We need 100,000 rings a year that grip a plain 12.7 mm h7 shaft and carry it on nine 7.144 mm balls on a 34 mm circle, at 1,800 rpm in either direction. Along the axis from the ball plane, a rubber lip of 28.5 mm free diameter rubs at about 6 mm on both sides, a slinger with a 28.9 mm bore is pressed on from 6.7 to 8.5 mm, and two 1/4-28 cup-point screws, 3/8 inch long, act radially on the shaft at 13.8 mm in front, where their key clears the housing. The outer raceway is 41.154 mm in diameter with 0.02 mm of total radial play; the heaviest ball presses with 3.7 kN, thrust reaches 1.33 kN, and the ring must stay within 20 mm of the ball plane.

One end of this ring needs a hard raceway and the other needs tough threads. 100Cr6 does both if only the raceway region is induction hardened. The screw holes start 8 mm from the raceway's edge, which leaves room for the change from hard to soft.

It is turned from bar, since the bore removes only a fifth of the section, then drilled, tapped and ground. The 29 mm outside gives the slingers a 0.1 mm press fit and squeezes each seal lip by 0.25 mm a side. It also leaves an 8.15 mm wall, about nine threads deep.

The ring reaches 18.3 mm in front to surround the screws, and 12.7 mm behind. The screws are 120° apart, so together they press the shaft on the opposite side of the bore. The groove radius is 3.68 mm, 0.515 of the ball, on a 26.846 mm raceway. A chamfer at each end of the bore leads the shaft in.

The model, in OpenSCAD:

```openscad
// Inner ring.

$fn = 96;

BORE = 12.7;  // for a 1/2 inch h7 shaft, ISO 9628
BORE_CHAMFER = 0.5;
INNER_D = 29;
INNER_LONG = 18.3;
INNER_SHORT = 12.7;
NOSE_CHAMFER = 1.5;
TAIL_CHAMFER = 1;
BALL_D = 7.144;
PITCH_D = 34;
INNER_RACE_R = 3.68;
RADIAL_PLAY = 0.02;
INNER_RACE_D = PITCH_D - BALL_D - RADIAL_PLAY / 2;
THREAD_D = 6.35;
SCREW_Z = INNER_LONG - 4.5;
SCREW_ANGLES = [25, 145];
eps = 0.01;

// A place on a ring, with its z pointing away from the ring's axis.
module radial(radius, degrees, z) {
    rotate([0, 0, degrees])
        translate([radius, 0, z])
            rotate([0, 90, 0])
                children();
}

module section() {
    difference() {
        polygon([
            [BORE / 2 + BORE_CHAMFER, -INNER_SHORT],
            [INNER_D / 2 - TAIL_CHAMFER, -INNER_SHORT],
            [INNER_D / 2, -INNER_SHORT + TAIL_CHAMFER],
            [INNER_D / 2, INNER_LONG - NOSE_CHAMFER],
            [INNER_D / 2 - NOSE_CHAMFER, INNER_LONG],
            [BORE / 2 + BORE_CHAMFER, INNER_LONG],
            [BORE / 2, INNER_LONG - BORE_CHAMFER],
            [BORE / 2, -INNER_SHORT + BORE_CHAMFER]
        ]);
        translate([INNER_RACE_D / 2 + INNER_RACE_R, 0])  // raceway
            circle(r = INNER_RACE_R);
    }
}

module screw_hole() {
    depth = INNER_D / 2 - BORE / 4;
    translate([0, 0, -depth])
        cylinder(d = THREAD_D, h = depth + eps);
}

difference() {
    rotate_extrude()
        section();
    for (angle = SCREW_ANGLES)
        radial(INNER_D / 2, angle, SCREW_Z)
            screw_hole();
}
```
